Each of these brings current through a small motor's plastic end cap to a brush inside.

- Datum: the cap's inner floor, on the terminal's centre line. The cap is 1.1 mm thick there, with a slot 1.5 x 0.3 mm.
- Outside, a solder tab stands 2.5 mm out of the cap and takes a thin wire.
- Inside there is 2.5 mm of depth.
- The brush is a strip 0.06 mm thick that lies flat on the terminal. It has two 0.43 mm holes, both 1.25 mm above the floor, at -0.65 and +0.25 mm from the centre line.
- It carries 0.36 A at most, for seconds.
- It must not move in or out when a wire is soldered or pulled.
- Two per motor, 400,000 a year.

The slot sets the tab's section, so this is a flat stamping from 0.3 mm brass C260, tinned so that it solders well.

Inside the cap it widens to a 2.8 mm flag, 2 mm tall. The flag's shoulders stop on the floor. Barbs, staked out beside the tab on the cap's outer face, stop it from going back in, so it is locked both ways without another piece.

The tab has a rounded end and a 0.8 mm hole for the wire. Beside the hole, 0.7 x 0.3 = 0.21 mm² of brass is left, which makes 1.7 A/mm² at 0.36 A.

The brush is too thin for a screw thread. Two 0.4 mm pegs are half-sheared out of the flag instead, pass through the brush's holes and are headed to 0.55 mm. Two pegs also keep the brush from turning.

The model, in FreeCAD:

```python
"""Terminal."""

import FreeCAD as App
import Part
from FreeCAD import Vector

can_l = 13.9
motor_l = 15
cap_t = motor_l - can_l
tab_w = 1.5
tab_t = 0.3
tab_l = 2.5
tab_hole = 0.8
tab_r = 0.6
barb_w, barb_l = 0.2, 0.4
flag_w, flag_l = 2.8, 2
brush_t = 0.06
brush_w = 1
brush_x = -13.15
peg_d, peg_h, peg_head, peg_head_h, peg_y = 0.4, 0.15, 0.55, 0.05, (-0.65, 0.25)  # the brush is riveted on two pegs


def terminal_corners(staked):
    """The terminal's outline, from the tab's end to the flag's and back; x = 0 is the shoulder on the cap's floor."""
    w = tab_w / 2
    barb = [(-cap_t - 2 * barb_l, w), (-cap_t - 1.5 * barb_l, w - barb_w), (-cap_t, w + barb_w), (-cap_t, w)]
    half = [(-cap_t - tab_l, w), *(barb if staked else []), (0, w), (0, flag_w / 2), (flag_l, flag_w / 2)]
    return [(x, -y) for x, y in half] + half[::-1]


def upright_edges(shape, x):
    """The plate's upright edges at x."""
    return [
        e for e in shape.Edges
        if abs(e.CenterOfMass.x - x) < 1e-3 and abs(e.CenterOfMass.z - tab_t / 2) < 1e-3
    ]


tab_hole_x = tab_w / 2 - cap_t - tab_l
peg_at = [(can_l + brush_x + brush_w / 2, y) for y in peg_y]
staked = True

corners = [Vector(x, y, 0) for x, y in terminal_corners(staked)]
outline = Part.makePolygon(corners + corners[:1])
part = Part.Face(outline).extrude(Vector(0, 0, tab_t))
part = part.makeFillet(tab_r, upright_edges(part, -cap_t - tab_l))
part = part.makeFillet(tab_t / 2, upright_edges(part, flag_l))

part = part.cut(Part.makeCylinder(tab_hole / 2, tab_t + 2, Vector(tab_hole_x, 0, -1)))
for x, y in peg_at:
    part = part.cut(Part.makeCylinder(peg_d / 2, peg_h, Vector(x, y, 0)))
    part = part.fuse(Part.makeCylinder(peg_d / 2, brush_t if staked else peg_h, Vector(x, y, tab_t)))
    if staked:
        part = part.fuse(Part.makeCylinder(peg_head / 2, peg_head_h, Vector(x, y, tab_t + brush_t)))

result = part.removeSplitter()
Part.show(result)
```
